Central body of an oil-sealed vacuum pump. Datum: shaft axis at the front face; x right, y towards the motor, z up, in mm.

- Front, x/z: stages on M6 at -41/51, 43/51, 0/-57 and 6 mm dowels at ±36/-8; gas port 28/30; oil ports 3/66, -20/66, 11/43; ballast air -32/66; vent from under the inlet valve's piston 44/20, open to the oil box at 54/20; oil box on M6 at ±65/±64.
- Shaft seal carrier: 36 mm, seated at y 20.
- Motor at y 104, over a 4 mm lifting plate: 95 mm spigot, M6 at x/z ±58/±60. Its 92 mm fan blows forward along both sides.
- Top at z 80, x/y: inlet valve at 36/38, bores 38 to z 52, 34 to z 25, 28 to z 16; 46 mm ballast knob at -32/38; cover plate on M6 at ±55/17, ±55/59.
- Oil selector: M10 x 1 from the left, y 38, z 66.
- Side panels, left and right, keep the fan's air in: each on M4 at y/z 50/42, 50/-38.
- Base at z -80: M6 at x/y ±50/33, ±50/84.5.
- Holds 0.002 mbar and oil at 2.4 bar, 90 °C.
- 4,000 a year.

Vacuum and pressure oil both run inside the walls of this body, so the metal must be sound where it is thick. Gravity die-cast A356 gives that; high-pressure die casting tends to trap gas in such sections. All six sides are then milled.

The body is a frame, 142 mm wide and 100 mm long, open to left and right. The die halves pull out that way, with 1° of draft, and the fan's air uses the same openings. Notches outside x = ±62 let it pass the front wall.

The halves part at x = 36, through the axis of the round valve tower, so the tower has no undercut.

The front wall is 23 mm thick and holds ports, threads and the seal bore. The floor is 15 mm thick in front of the middle rib and 12 mm behind it; the thicker part feeds the rib's root as the metal freezes.

The valve bores narrow downwards, so all are cut from the top on one axis. Sloped lead-ins at 38 and 34 mm protect the O-rings.

CAD program (FreeCAD, mm):

```python
"""Adaptor."""

import math

import FreeCAD as App
import Part
from FreeCAD import Vector

PITCH = {3: 0.5, 4: 0.7, 5: 0.8, 6: 1, 8: 1.25, 10: 1, 12: 1.75, 16: 1.5, 27: 1.5}  # M10, M16 and M27 are fine
LEAD = 1.5
BASE_BOLTS = [(x, y) for x in (-50, 50) for y in (33, 84.5)]
HV_SCREWS = [(-41, 51), (43, 51), (0, -57)]
BODY_DOWELS = [(-36, -8), (36, -8)]
DOWEL_D = 6
DOWEL_HOLE = 7
HV_INLET = (28, 30)
GALLERY_D = 4
GALLERY_Z = 66
OIL_LINE = (3, 53)
OIL_PORT, MODE_PORT, BALLAST_PORT = (OIL_LINE[0], GALLERY_Z), (-20, GALLERY_Z), (-32, GALLERY_Z)
DUMP_X, DUMP_SEAT = 11, 33
DUMP_OUT = (DUMP_X, DUMP_SEAT + 10)
BODY_W, BODY_L, BODY_TOP, BODY_BOTTOM, DECK_Z, PARTING_DRAFT = 142, 100, 94.5, -80, 80, 1
DECK_FRONT, DECK_REAR = 8, 88
BODY_ROOM = [(23, -65, 5), (43, -65, 5), (43, -31, 4), (57, -31, 4), (57, -68, 5), (72, -68, 5), (72, 52, 5),
             (57, 52, 4), (57, 35, 4), (43, 35, 4), (43, 52, 5), (23, 52, 5)]
BODY_FLOOR = BODY_ROOM[0][1] - BODY_BOTTOM
INTAKE_FRONT, INTAKE_REAR, AIRWAY_X, AIRWAY_Z = 80, 89, 62, 50  # air comes in behind the fan and leaves between the oil box's ribs
INLET = (36, 38)
KNOB = (-32, 38)
COLLAR_D = 46
COLLAR_T = 3
RECESS_D = 46.4
VALVE_BORE = 38
PISTON_D = 34
PISTON_H = 10
WELL_D = 28
STEP_Z = 52
PISTON_Z = 41
WELL_Z = 16
VALVE_STROKE = 6
PISTON_STOP = PISTON_Z - PISTON_H - VALVE_STROKE
GAS_PORT, GAS_PORT_D, GAS_WAY_DEPTH = (HV_INLET[0], 61), 16, 14
PISTON_VENT, VENT_D = [(44, 20), (54, 20)], 5
FEED_POCKET_D = 30
TOP_SCREWS = [(x, y) for x in (-55, 55) for y in (17, 59)]
KNOB_TRACK = 18.5
PORT_ANGLE = 270
PIN_ANGLE = 45
DETENT_ANGLE = 135
DETENT_ROOM = 4.2
DETENT_DEPTH = 12
PORT_SEAT_D, PORT_SEAT_DEPTH, STOP_PIN_D, STOP_PIN_DEPTH = 7.5, 1, 3, 7.5
SELECTOR = (INLET[1], GALLERY_Z)
SELECTOR_BORES = [(14, 17), (12, 27), (9, 57), (6.5, 77)]  # collar, O-ring, chamber, seat: diameter and depth
SELECTOR_THREAD = 39
SELECTOR_STOP = 9.5
CARRIER_Y = 20
CARRIER_BORE = 36
CARRIER_D = 56
CARRIER_FLATS = 40
CARRIER_PITCH, CARRIER_ANGLE = 47, 135
SPIGOT_D, MOTOR_BOLTS = 95, [(x, z) for x in (-58, 58) for z in (-60, 60)]
PANEL_SCREWS = [(50, 42), (50, -38)]
BOX_BOLTS = [(x, z) for x in (-65, 65) for z in (-64, 64)]
X, Y, Z = Vector(1, 0, 0), Vector(0, 1, 0), Vector(0, 0, 1)


def frame(origin, x_dir, z_dir):
    return App.Placement(origin, App.Rotation(x_dir, z_dir.cross(x_dir), z_dir))


def offset(plane, distance):
    return plane * App.Placement(Vector(0, 0, distance), App.Rotation())


def level(z):
    return App.Placement(Vector(0, 0, z), App.Rotation())


def polar(radius, angle, centre=(0, 0)):
    return centre[0] + radius * math.cos(math.radians(angle)), centre[1] + radius * math.sin(math.radians(angle))


def span(x0, y0, x1, y1, r=0):
    """Corners (x, y, radius) of a rectangle."""
    (x0, x1), (y0, y1) = sorted((x0, x1)), sorted((y0, y1))
    return [(x0, y0, r), (x1, y0, r), (x1, y1, r), (x0, y1, r)]


def rect(w, h, r=0, at=(0, 0)):
    return span(at[0] - w / 2, at[1] - h / 2, at[0] + w / 2, at[1] + h / 2, r)


def outline(corners, grow=0):
    """A wire round square, rounded corners, given anticlockwise; grow moves it outwards."""
    points = [Vector(x, y, 0) for x, y, r in corners]
    arcs = []
    for i, (x, y, r) in enumerate(corners):
        u = (points[i] - points[i - 1]).normalize()
        v = (points[(i + 1) % len(points)] - points[i]).normalize()
        turn = 1 if u.cross(v).z > 0 else -1
        corner = points[i] + (u - v) * (turn * grow)
        r += turn * grow
        arcs.append((corner - u * r, corner + (v - u) * (r * (1 - math.sqrt(0.5))), corner + v * r))
    edges = []
    for i, arc in enumerate(arcs):
        edges.append(Part.LineSegment(arcs[i - 1][2], arc[0]).toShape())
        edges.append(Part.Arc(*arc).toShape())
    return Part.Wire(edges)


def prism(plane, corners, height, taper=0):
    """An outline, extruded; it narrows away from the plane by the taper."""
    base = outline(corners)
    if taper:
        top = outline(corners, -abs(height) * math.tan(math.radians(taper)))
        top.translate(Vector(0, 0, height))
        body = Part.makeLoft([base, top], True, True)
    else:
        body = Part.Face(base).extrude(Vector(0, 0, height))
    body.Placement = plane
    return body


def turned(profile, at):
    """A profile of (diameter, z), revolved."""
    points = [Vector(d / 2, 0, z) for d, z in profile]
    face = Part.Face(Part.makePolygon(points + points[:1]))
    return face.revolve(Vector(0, 0, 0), Z, 360).translated(Vector(at[0], at[1], 0))


def holes(plane, places, d, depth):
    down = plane.Rotation.multVec(Vector(0, 0, -1))
    return [Part.makeCylinder(d / 2, depth, plane.multVec(Vector(x, y, 0)), down) for x, y in places]


def tap_drill(size):
    return round(size - PITCH[size] + 0.01, 1)


def tapped(plane, places, size, depth):
    """A blind thread, drilled three pitches deeper."""
    return holes(plane, places, size, depth) + holes(plane, places, tap_drill(size), depth + 3 * PITCH[size])


def reamed(plane, places, d, depth):
    return holes(plane, places, d, depth) + holes(plane, places, d - 0.2, depth + 1)


def seal_lead(plane, place, d, depth=LEAD):
    down = plane.Rotation.multVec(Vector(0, 0, -1))
    return [Part.makeCone(d / 2 + depth * math.tan(math.radians(30)), d / 2, depth,
                          plane.multVec(Vector(place[0], place[1], 0)), down)]


def channel(plane, path, width, depth):
    """A slot from the middle of a hole to a round end."""
    a, b = [Vector(x, y, 0) for x, y in path]
    along = (b - a).normalize() * (width / 2)
    across = Vector(-along.y, along.x, 0)
    sides = Part.makePolygon([b + across, a + across, a - across, b - across])
    end = Part.Arc(b - across, b + along, b + across).toShape()
    body = Part.Face(Part.Wire(sides.Edges + [end])).extrude(Vector(0, 0, -depth))
    body.Placement = plane
    return [body]


def mirrored(places):
    return [(-x, y) for x, y in places]


FRONT, DECK = frame(Vector(0, 0, 0), X, -Y), level(DECK_Z)
REAR = frame(Vector(0, BODY_L, 0), -X, Y)
UNDERSIDE = frame(Vector(0, 0, BODY_BOTTOM), -X, -Z)
RIGHT = frame(Vector(BODY_W / 2, 0, 0), Y, X)
LEFT = frame(Vector(-BODY_W / 2, 0, 0), -Y, -X)
CARRIER_SCREWS = [polar(s * CARRIER_PITCH / 2, CARRIER_ANGLE) for s in (-1, 1)]
CARRIER_SEAT = [(*polar(y, 270 - CARRIER_ANGLE, polar(x, 180 - CARRIER_ANGLE)), r)
                for x, y, r in rect(CARRIER_D + 2, CARRIER_FLATS + 1, 10.5)]
AIR_PORT, STOP_PIN, DETENT = [polar(KNOB_TRACK, angle, KNOB) for angle in (PORT_ANGLE, PIN_ANGLE, DETENT_ANGLE)]
DECK_PINS = [(SELECTOR_STOP - BODY_W / 2, SELECTOR[0]), polar(COLLAR_D / 2, 0, INLET)]  # the selector's stop, the inlet flange's key
FEED_POCKET = (DUMP_X + FEED_POCKET_D / 2, INLET[1])
FAN_BORE_L = BODY_L - BODY_ROOM[5][0] + 1


def adaptor_casting():
    """A frame, open to both sides and parted through the valve tower."""
    parting, half = frame(Vector(INLET[0], 0, 0), Y, X), BODY_W / 2
    side = [(0, BODY_BOTTOM), (BODY_L, BODY_BOTTOM), (BODY_L, BODY_TOP), (DECK_REAR, BODY_TOP),
            (DECK_REAR, DECK_Z), (DECK_FRONT, DECK_Z), (DECK_FRONT, BODY_TOP), (0, BODY_TOP)]

    tower = turned([(0, 10), (42, 11), (44, 24), (44, 44), (50, 50), (50, 76), (0, 76)], INLET)
    corner = Part.makePolygon([Vector(0, 0, 0), Vector(31, 0, 0), Vector(0, 0, 31), Vector(0, 0, 0)])
    tower = tower.cut(Part.Face(corner).extrude(Vector(0, BODY_L, 0)))  # room for the seal carrier

    points = [Vector(-half, y, z) for y, z in side]
    body = Part.Face(Part.makePolygon(points + points[:1])).extrude(Vector(BODY_W, 0, 0))
    top_edges = [e for e in body.Edges
                 if abs(e.CenterOfMass.x) > half - 0.01 and e.CenterOfMass.z > BODY_TOP - 0.01]
    body = body.makeChamfer(4.5, top_edges)

    for way in (-1, 1):
        for room in (BODY_ROOM, span(INTAKE_FRONT, -68, INTAKE_REAR, 71, 4)):
            body = body.cut(prism(parting, room, way * half - INLET[0], -PARTING_DRAFT))
        inner, outer = way * AIRWAY_X, way * (AIRWAY_X + 15)
        outer_z = AIRWAY_Z + 15 * math.tan(math.radians(5))
        airway = Part.makePolygon([Vector(inner, -10, -AIRWAY_Z), Vector(outer, -10, -outer_z),
                                   Vector(outer, -10, outer_z), Vector(inner, -10, AIRWAY_Z),
                                   Vector(inner, -10, -AIRWAY_Z)])
        body = body.cut(Part.Face(airway).extrude(Vector(0, 40, 0)))

    body = body.fuse(tower)
    body = body.fuse(prism(parting, span(18, 35.5, 50, 56, 3), -32, PARTING_DRAFT))  # wall round the oil feed to the piston
    body = body.removeSplitter()
    return body.cut(turned([(0, WELL_Z + 2), (WELL_D - 5, WELL_Z + 2), (PISTON_D - 4, STEP_Z + 2),
                            (VALVE_BORE - 6, STEP_Z + 4), (VALVE_BORE - 3.5, DECK_Z), (0, DECK_Z)], INLET))


recess = offset(DECK, -COLLAR_T)
carrier_face = offset(REAR, CARRIER_Y - BODY_L)
machining = [
    holes(FRONT, [(0, 0)], CARRIER_BORE, CARRIER_Y + 3),
    holes(FRONT, [GAS_PORT], GAS_PORT_D, INLET[1]),
    channel(FRONT, [GAS_PORT, HV_INLET], GAS_PORT_D, GAS_WAY_DEPTH),
    holes(FRONT, PISTON_VENT[:1], VENT_D, INLET[1]),  # the piston's underside is open to the oil box
    channel(FRONT, PISTON_VENT, VENT_D, VENT_D),
    reamed(FRONT, BODY_DOWELS, DOWEL_D, DOWEL_HOLE),
    holes(FRONT, [OIL_PORT, MODE_PORT, DUMP_OUT], GALLERY_D, SELECTOR[0]),
    holes(FRONT, [BALLAST_PORT], GALLERY_D, AIR_PORT[1] + 2.5),
    holes(FRONT, CARRIER_SCREWS, 4, CARRIER_Y + 3),
    tapped(FRONT, HV_SCREWS + BOX_BOLTS, 6, 13.5),
    holes(REAR, [(0, 0)], SPIGOT_D, FAN_BORE_L),
    holes(REAR, MOTOR_BOLTS, 6, 14),
    [prism(carrier_face, CARRIER_SEAT, 5)],
    holes(DECK, [INLET, KNOB], RECESS_D, COLLAR_T),
    holes(DECK, [INLET], VALVE_BORE, DECK_Z - STEP_Z),
    holes(DECK, [INLET], PISTON_D, DECK_Z - PISTON_STOP),
    channel(level(PISTON_Z + GALLERY_D), [INLET, FEED_POCKET], FEED_POCKET_D, GALLERY_D),
    holes(DECK, [INLET], WELL_D, DECK_Z - WELL_Z),
    tapped(DECK, TOP_SCREWS, 6, 13),
    holes(recess, [AIR_PORT], PORT_SEAT_D, PORT_SEAT_DEPTH),
    holes(DECK, [AIR_PORT], 3, DECK_Z - GALLERY_Z),
    holes(recess, [DETENT], DETENT_ROOM, DETENT_DEPTH),
    reamed(recess, [STOP_PIN], STOP_PIN_D, STOP_PIN_DEPTH),
    reamed(DECK, DECK_PINS, STOP_PIN_D, 10),
]
for d, depth in SELECTOR_BORES + [(10, SELECTOR_THREAD)]:
    machining.append(holes(LEFT, mirrored([SELECTOR]), d, depth))
machining += [
    tapped(LEFT, mirrored(PANEL_SCREWS), 4, 11),
    tapped(RIGHT, PANEL_SCREWS, 4, 11),
    holes(UNDERSIDE, BASE_BOLTS, 6, BODY_FLOOR),
    seal_lead(recess, INLET, VALVE_BORE),
    seal_lead(level(STEP_Z), INLET, PISTON_D),
    seal_lead(carrier_face, (0, 0), CARRIER_BORE),
    seal_lead(offset(LEFT, -SELECTOR_BORES[0][1]), *mirrored([SELECTOR]), SELECTOR_BORES[1][0]),
]

result = adaptor_casting()
for tools in machining:
    for tool in tools:
        result = result.cut(tool)
Part.show(result)
```
